- Cover over the top of a toy robot's arm. It hides the open joint between arm and body, and moves with the arm through 40°.
- Datum: the shoulder axis, x outward, z up, y = 0 in the body's seam.
- Body: a ball of 7.5 mm radius about the datum.
- Head: it overhangs the joint and stays still as the arm swings. At y = 0 its side runs through x = −12.4, z = 10.5, then x = −6.7, z = 15.2, then x = −4.3, z = 18.5.
- Arm: from x = 5.5 to 20.8 and up to 9.2 mm to the rear, less to the front; its top is cut off at z = 2.9 where its halves meet, at y = 1.4, and falls from there by 3° to front and rear.
- The arm's upper screw, 2.3 mm thick, runs along y at x = 13.9, z = −2.7. Between the arm's two halves there is a gap of 1.7 mm at this screw, centred on y = 0.
- Inside the arm, and fast in it, a lever 6 mm wide and 4 mm thick runs straight from the datum to x = 12.3, z = −11.7, centred on y = 0.
- Left and right arms are mirror images. 400,000 a year in all.
- Fitted from above, after the arm is closed. It must survive falls from a table.

The arm offers one fixing: its own screw, with a gap beside it. I hang a tab from the cap's roof, 1.5 mm thick and 6.6 mm wide, which drops into the gap. The screw passes through its 2.5 mm hole, so no extra fastener is needed. The tab's lower inner corner clears the lever by 0.1 mm, so the tab can't grow there.

The cap is a rounded shell, about 27 mm long and 23 mm deep, with a 1.5 mm wall. Its inner end is cut to a sphere of 8 mm radius about the shoulder axis. That leaves 0.5 mm to the body's ball, and since the cut is centred on the axis the gap stays the same as the arm swings.

That holds only while the cap sits straight, and with the tab alone nothing but friction would keep it from tipping about its one screw: 2° inward, and it would rub on the ball. So two ribs inside, 0.9 mm thick, run from front to rear at x = 9.5 and x = 18 and reach from the roof down to the arm's cut-off top. The inner one ends at z = 2.7, as the arm's walls are lower there, and the outer one at z = 2.9. The hole's play of 0.1 mm round the screw still lets the cap tip by about 1.3°, which takes 0.2 mm of the gap. Above the arm the tab is 1.8 mm thick and widens to join both ribs, or the mould would need a blade of steel only 0.2 mm thick between tab and outer rib.

Front and rear are alike, so the same cap turned half round fits the other arm, and one mould serves both. It is injection moulded in ABS. A hollow stud, 7.6 mm across, decorates the top. Its flared foot blends it into the roof. With the arm up, the stud passes the head at about 1.5 mm.

CAD program (FreeCAD, mm):

```python
"""Shoulder cap, as it sits on the left arm. The origin is on the floor under the toy's middle; the shoulder axis lies at x = 34, z = 120.5."""

import math
import FreeCAD as App
import Part
from FreeCAD import Vector

WALL = 1.5
BOSS_DRAFT = 0.7
FAR = 45  # beyond every skin
CLEAR_D = 2.5
TAB, TAB_W = 1.6, 7
CAP = [(117, 32.8, 60.2, 12.2, 12.2, 2.5), (121, 32.6, 59.3, 11.8, 11.8, 2.5), (125, 32.6, 57.1, 10.8, 10.8, 2.5), (128.5, 33.2, 53.6, 8.8, 8.8, 2.4), (131, 36, 50, 6.2, 6.2, 2.2), (132.2, 40.7, 47.3, 3.3, 3.3, 2)]
SHOULDER = (34, 120.5)
SHOULDER_R = 7.5
ARM_TOP = 123.4
CAP_HEM = [(28, 136, 0), (37.6, 120.8, 0.8), (46, 124, 12), (55.5, 118, 3), (70, 121, 0), (70, 112, 0), (28, 112, 0)]
STUD_X, STUD_D, STUD_TOP, STUD_BORE, STUD_FOOT_D, STUD_FOOT_Z = 44, 7.6, 135.2, 4.4, 9.6, 131.5
CAP_SCREW = (47.9, 117.8)
CAP_RIB, CAP_RIBS = 0.9, [(43.5, 123.2), (52, ARM_TOP)]  # thickness; x and lower end of each. They stand on the arm's top, so that the cap can't tip about its screw as far as the ball


def slope(angle):
    return math.tan(math.radians(angle))


def running(steps):
    """The running total of steps, from 0."""
    totals = [0]
    for step in steps:
        totals.append(totals[-1] + step)
    return totals


def reached(values, limit):
    """How many of the rising values are no higher than limit."""
    return sum(value <= limit for value in values)


def flowing(rows, count):
    """Rows at even steps, on cubic splines through the given ones."""
    steps = [math.hypot(b[0] - a[0], max(abs(v - u) for u, v in zip(a[1:5], b[1:5]))) for a, b in zip(rows, rows[1:])]
    rates = [[(v - u) / h for u, v in zip(a, b)] for a, b, h in zip(rows, rows[1:], steps)]
    slopes = [rates[0], *rates]
    for _ in range(30):
        inner = [[(3 * (h * p + g * q) - h * u - g * v) / (2 * (g + h)) for p, q, u, v in zip(rates[k], rates[k + 1], slopes[k], slopes[k + 2])] for k, (g, h) in enumerate(zip(steps, steps[1:]))]
        slopes = [[(3 * p - u) / 2 for p, u in zip(rates[0], inner[0])], *inner, [(3 * p - u) / 2 for p, u in zip(rates[-1], inner[-1])]]
    starts, out = running(steps), []
    for i in range(count):
        s = i * starts[-1] / (count - 1)
        k = min(reached(starts, s), len(steps)) - 1
        t, h = (s - starts[k]) / steps[k], steps[k]
        out.append([(1 + 2 * t) * (1 - t) ** 2 * a + t * (1 - t) ** 2 * h * p + t * t * (3 - 2 * t) * b + t * t * (t - 1) * h * q for a, b, p, q in zip(rows[k], rows[k + 1], slopes[k], slopes[k + 1])])
    return out


def inset_rows(rows, inset, ends, count):
    """The rows of a skin that lies inset inside the given one; ends: how far its bottom and top move in."""
    fine = flowing(rows, 1500)
    low, high, heights, out = rows[0][0], rows[-1][0], [r[0] for r in fine], []
    for row in flowing(rows, count):
        z = row[0] + ends[0] - sum(ends) * (row[0] - low) / (high - low)
        at = min(max(z, low), high)
        here = fine[max(min(reached(heights, at), len(fine)) - 1, 0)]
        near = [(r, math.sqrt(inset ** 2 - (r[0] - at) ** 2)) for r in fine if abs(r[0] - at) < inset] or [(row, 0)]
        out.append((z, *(sign * min(sign * r[k] - reach for r, reach in near) for k, sign in ((1, -1), (2, 1), (3, 1), (4, 1))), here[5]))
    return out


def spline(points, start, end):
    """A cubic spline through points at the parameters 0, 1, 2..., with start and end as its end derivatives."""
    last = len(points) - 1
    poles = [points[0], points[0] + start * (1 / 3), *points[1:-1], points[-1] - end * (1 / 3), points[-1]]
    for _ in range(40):
        for k in range(1, last):
            before = 1 / 4 if k == 1 else 1 / 6
            after = 1 / 4 if k == last - 1 else 1 / 6
            poles[k + 1] = (points[k] - poles[k] * before - poles[k + 2] * after) * (1 / (1 - before - after))
    curve = Part.BSplineCurve()
    curve.buildFromPolesMultsKnots(poles, [4] + [1] * (last - 1) + [4], [float(k) for k in range(last + 1)], False, 3)
    return curve.toShape()


def arch(a, b, depth, fullness):
    """Half a superellipse on the chord from a to b, depth along Y."""
    middle, half, bulge = (a + b) * 0.5, (a - b) * 0.5, Vector(0, depth, 0)
    turns = [k * math.pi / 100 for k in range(101)]
    rise = [math.sin(t) ** (2 / fullness) if 0 < k < 100 else 0 for k, t in enumerate(turns)]
    fine = [middle + half * math.copysign(abs(math.cos(t)) ** (2 / fullness), math.cos(t)) + bulge * r for t, r in zip(turns, rise)]
    run = running((q - p).Length for p, q in zip(fine, fine[1:]))
    points = [a]
    for k in range(1, 12):
        s = run[-1] * k / 12
        i = reached(run, s) - 1
        points.append(fine[i] + (fine[i + 1] - fine[i]) * ((s - run[i]) / (run[i + 1] - run[i])))
    points.append(b)
    way = Vector(0, math.copysign(run[-1] / 12, depth), 0)
    return spline(points, way, way * -1)


def cap_skin(inset):
    """A smooth solid through the cap's rows."""
    sections = []
    for z, x0, x1, front, rear, fullness in inset_rows(CAP, inset, (-0.2 * inset, inset), 12):
        a, b = Vector(x1, 0, z), Vector(x0, 0, z)
        sections.append(Part.Wire([arch(a, b, depth, fullness) for depth in (-front, rear)]))
    return Part.makeLoft(sections, True, False, False, 8)


def outline(corners):
    """A flat face in the XZ plane through corners (x, z, radius)."""
    points = [Vector(x, 0, z) for x, z, radius in corners]
    bends = []
    for before, here, after, corner in zip(points[-1:] + points, points, points[1:] + points[:1], corners):
        into, away = (here - before).normalize(), (after - here).normalize()
        radius, half_turn = corner[2], into.getAngle(away) / 2
        reach = radius * math.tan(half_turn)
        bends.append((here - into * reach, here + (away - into).normalize() * (radius / math.cos(half_turn) - radius), here + away * reach))
    edges = []
    for bend, following in zip(bends, bends[1:] + bends[:1]):
        if (bend[0] - bend[2]).Length > 1e-6:
            edges.append(Part.Arc(*bend).toShape())
        edges.append(Part.LineSegment(bend[2], following[0]).toShape())
    return Part.Face(Part.Wire(edges))


def tab(x, width, depth, start, stop):
    """A thin tab that hangs along Z from start down to stop, with the given size at its end."""
    grow = (start - stop) * slope(BOSS_DRAFT)
    x0, x1, y = x - width / 2, x + width / 2, depth / 2
    wedge = Part.makeWedge(x0, stop, -y, -y - grow, x0 - grow, x1, start, y, y + grow, x1 + grow)
    return wedge.rotated(Vector(0, 0, 0), Vector(1, 0, 0), 90)


def eye(x, z, root):
    """A tab that stands along Z from root, with a screw's hole at (x, z)."""
    end = z - (TAB_W / 2 - 0.4)
    hole = Part.makeCylinder(CLEAR_D / 2, 4, Vector(x, -2, z), Vector(0, 1, 0))
    return tab(x, TAB_W - 0.4, TAB - 0.1, root, end).cut(hole)


def stud(inset=0):
    top = STUD_TOP - 1.2 - inset if inset else STUD_TOP
    foot = CAP[-1][0] - 4
    body = Part.makeCone(STUD_D / 2 + 0.2 - inset, STUD_D / 2 - 0.1 - inset, top - foot, Vector(STUD_X, 0, foot))
    return body.makeFillet(0.6, [e for e in body.Edges if e.CenterOfMass.z > top - 0.1])


def cap_ribs():
    """Two ribs from front to rear, and the tab's wider part, which joins them above the arm."""
    (inner, _), (outer, _) = CAP_RIBS
    wider = tab((inner + outer) / 2, outer - inner, TAB + 0.2, STUD_TOP, ARM_TOP)
    return wider.fuse([tab(x, CAP_RIB, FAR, STUD_TOP, z) for x, z in CAP_RIBS]).removeSplitter()


mid_skin = cap_skin(WALL / 2)
mid_wall = mid_skin.fuse(stud(WALL / 2))

cap = cap_skin(0).fuse(stud())
stud_foot = Part.makeCone(STUD_FOOT_D / 2 + 0.5, STUD_D / 2 - 0.2, 2, Vector(STUD_X, 0, STUD_FOOT_Z - 0.5))
cap = cap.fuse(stud_foot.cut(mid_skin))
cap = cap.cut(cap_skin(WALL).fuse(stud(WALL)))
cap = cap.cut(Part.makeCylinder(STUD_BORE / 2, 2, Vector(STUD_X, 0, STUD_TOP - 1.2)))

hem = outline(CAP_HEM).translated(Vector(0, -20, 0)).extrude(Vector(0, 40, 0))
ball = Part.makeSphere(SHOULDER_R + 0.5, Vector(SHOULDER[0], 0, SHOULDER[1]), Vector(0, -1, 0))
cap = cap.cut(hem).cut(ball)

below = Part.makeBox(16, 4, ARM_TOP - 100, Vector(40, -2, 100))
cap = cap.fuse(eye(*CAP_SCREW, STUD_TOP).common(mid_wall.fuse(below)))
cap = cap.fuse(cap_ribs().common(mid_wall))

result = cap
Part.show(result)
```
